This part closes a small spindle motor and holds its upper bearing, 13 mm outside and 5 wide, against up to 325 N of upward thrust and 295 N downward. Taking the motor body's top face as zero, the body is 20 mm square with an 18 mm bore and M2 threads at ±8 mm both ways, its windings end at −2.5, the bearing must lie from −1.5 to +3.5, and a spinning encoder flange starts at +5.8, on an 8.2 mm neck. An encoder housing, also 20 mm square with an 18 mm bore, sits on it at +4 and must share the axis; screws pass down through both, and end-stop blows that peak at about 590 N come down the same way. Yearly number: 600.

Bearing, motor bore and encoder housing must share one axis, so I turn the bearing's seat and both pilots in one chucking from 6061, and only then mill the outside to a 20 mm square.

The plate is 4 mm thick. Pilots of 17.97 mm stand out 1.5 mm below and 1 mm above, to enter the two 18 mm bores. The bearing goes in from below, into a 13.02 mm seat 5 mm deep, and is bonded there to hold the 295 N downward: over π × 13 × 5 = 204 mm² that is 1.4 MPa. Above it a lip 1.5 mm thick reaches in to 11.5 mm: it holds the outer ring only and clears the neck. In shear the thrust is 325 N over π × 13 × 1.5 = 61 mm², under 6 MPa. End-stop blows pass straight through the square. The lower end keeps 1 mm from the windings, and the upper 0.8 mm from the encoder flange.

The part in FreeCAD (millimetres):

```python
"""Motor cap. Origin: its face on the motor body. It holds the upper bearing under a lip, and pilots the encoder housing."""

import FreeCAD as App
import Part
from FreeCAD import Vector

LEAD = 0.3  # lead-in chamfers
BOND = 0.04  # play in a bonded seat; the bearing's has half of it
MOTOR_HALF = 10
MOTOR_Z = (89.5, 124)
CAP_HOLES = [(i * 8, j * 8) for i in (-1, 1) for j in (-1, 1)]
CAP_HOLE_D = 2.2
STATOR_D = 18
UPPER, UPPER_Z = (6, 13, 5), 122.5  # 686; it takes the thrust, against the cap's lip
CAP_TOP, CAP_PILOT, CAP_SPIGOT, CAP_BORE = 128, MOTOR_Z[1] - UPPER_Z, 1, 11.5


def bore(d, depth):
    return Part.makeCylinder(d / 2, depth, Vector(0, 0, -CAP_PILOT))


def mouth(d):
    """The lead-in of a bore."""
    return Part.makeCone(d / 2 + LEAD, d / 2, LEAD, Vector(0, 0, -CAP_PILOT))


def section(steps):
    """The half section of a round piece, from (diameter, z) corners."""
    corners = [Vector(d / 2, 0, z) for d, z in steps]
    return Part.Face(Part.makePolygon(corners + corners[:1]))


def ring(outer, inner, z0, z1, edge):
    """The half section of a ring, with its outer edges chamfered."""
    rim = [(outer - 2 * edge, z0), (outer, z0 + edge), (outer, z1 - edge), (outer - 2 * edge, z1)]
    return section([(inner, z0), *rim, (inner, z1)])


PILOT_D = STATOR_D - 0.03


def motor_square(t):
    square = Part.makeBox(2 * MOTOR_HALF, 2 * MOTOR_HALF, t, Vector(-MOTOR_HALF, -MOTOR_HALF, 0))
    square = square.makeFillet(1, [e for e in square.Edges if e.BoundBox.ZLength > t / 2])
    for x, y in CAP_HOLES:
        square = square.cut(Part.makeCylinder(CAP_HOLE_D / 2, t, Vector(x, y, 0)))
    return square


t = CAP_TOP - MOTOR_Z[1]
cap = motor_square(t)
pilot = ring(PILOT_D, CAP_BORE, -CAP_PILOT, t + CAP_SPIGOT, LEAD)
cap = cap.fuse(pilot.revolve(Vector(0, 0, 0), Vector(0, 0, 1), 360)).removeSplitter()
cap = cap.cut(bore(UPPER[1] + BOND / 2, UPPER[2]))
cap = cap.cut(bore(CAP_BORE, t + CAP_SPIGOT + CAP_PILOT))
cap = cap.cut(mouth(UPPER[1] + BOND / 2))

result = cap
Part.show(result)
```
